- Keeps heat in the chamber of a laboratory steam autoclave. 300 a year.
- Heights are from the floor, radii from the chamber's upright axis.
- The stainless shell has a radius of 203 mm and reaches 134 °C; the air around it is at about 35 °C.
- A cooling coil of 10 mm pipe is wound on the shell, out to radius 213 mm. Its ends run off backwards along a tangent, one from each side of the shell, at heights of 550 and 655 mm. Each then bends down, and is over 600 mm long in all.
- A heating band lies on the shell from 370 to 520 mm, out to radius 206 mm. Its connection box, 30 mm wide and 24 mm high, stands out at the back to radius 239 mm, centred at 410 mm.
- Free room: above the leg tops at 350 mm, below the pipe fittings at 711 mm, and inside radius 250 mm.
- It is fitted after coil and band, with the vessel already standing on its base. Damp from leaks may reach it.

Coil and band are in place before this part, so it can't be a closed sleeve slid on from above. It is one strip of 20 mm glass-fibre needle felt, cut flat, wrapped round the coil, its ends butted and taped. Lapped ends would reach radius 253 mm, past the free room. Glass fibre stands 134 °C. The grade must be free of chlorides, since damp felt would otherwise carry them to hot stainless steel.

It lies on the coil at radius 213.1 mm and is 340 mm high, from 360 to 700 mm, which clears legs and fittings. Taking 0.05 W/m K for the felt, its resistance is ln(233.1 / 213.1) / (2π × 0.05 × 0.34) = 0.84 K/W. Taking 10 W/m² K from its outside to the air adds 1 / (10 × 2π × 0.2331 × 0.34) = 0.20 K/W, so it loses 99 / 1.04 = 95 W. Felt of 10 mm, at 0.43 + 0.21 = 0.64 K/W, would lose 155 W.

Three windows are cut in it. The coil's ends leave at a slant and need about 28° of arc to get through the felt, so their windows span 33° and are 20 mm high. The third, 12° by 24 mm, lets the band's connection box out.

With windows closed all round, the strip couldn't be wrapped past the coil's long, bent ends. So each of the coil's two windows has a slit up to the felt's top edge, 140 mm long from the lower window and 35 mm from the upper. The slits are 31° round from where the pipes leave the coil, near the windows' back ends, where the pipes are already clear of the felt. The strip is wrapped low, between the shell and the pipes' hanging ends, and pushed up; the felt in front of each slit swings out over the pipe until the window reaches it. At the back the strip, its ends still open, is held out over the band's connection box until the third window reaches that. The slits are then taped shut.

CAD program (build123d, mm):

```python
"""Insulation, wrapped as it lies on the chamber.

The origin is on the chamber's axis at the felt's lower edge, 360 mm above the floor; the back is toward -Y.
The constants that end in _Z are heights from the floor.
"""

from build123d import *

COIL_Z = 550
COIL_PITCH = 30
COIL_TURNS = 3.5
JACKET_Z = 370
BLANKET_Z = 360
BLANKET_H = 340
BLANKET_R = 213.1
BLANKET_T = 20
UP = (Align.CENTER, Align.CENTER, Align.MIN)
CUT = Mode.SUBTRACT
COIL_TOP = COIL_Z + COIL_PITCH * COIL_TURNS
BLANKET_WINDOWS = [(-32, 33, COIL_Z, 20), (179, 33, COIL_TOP, 20), (-96, 12, JACKET_Z + 40, 24)]  # start, angle, middle, height
BLANKET_SLITS = [(-31, COIL_Z), (211, COIL_TOP)]  # angle, middle of the window below
SLIT_W = 1  # a knife cut, taped shut after fitting

with BuildPart() as p:
    Cylinder(BLANKET_R + BLANKET_T, BLANKET_H, align=UP)
    Hole(BLANKET_R)
    for start, angle, z, high in BLANKET_WINDOWS:
        with BuildSketch(Plane.XZ.rotated((0, 0, start))), Locations((BLANKET_R, z - BLANKET_Z)):
            Rectangle(3 * BLANKET_T, high)
        revolve(revolution_arc=angle, mode=CUT)
    for angle, z in BLANKET_SLITS:  # from the coil's windows out through the top edge
        with Locations(Pos(0, 0, z - BLANKET_Z) * Rot(0, 0, angle)):
            Box(BLANKET_R + 2 * BLANKET_T, SLIT_W, BLANKET_H, align=(Align.MIN, Align.CENTER, Align.MIN), mode=CUT)

result = p.part
```
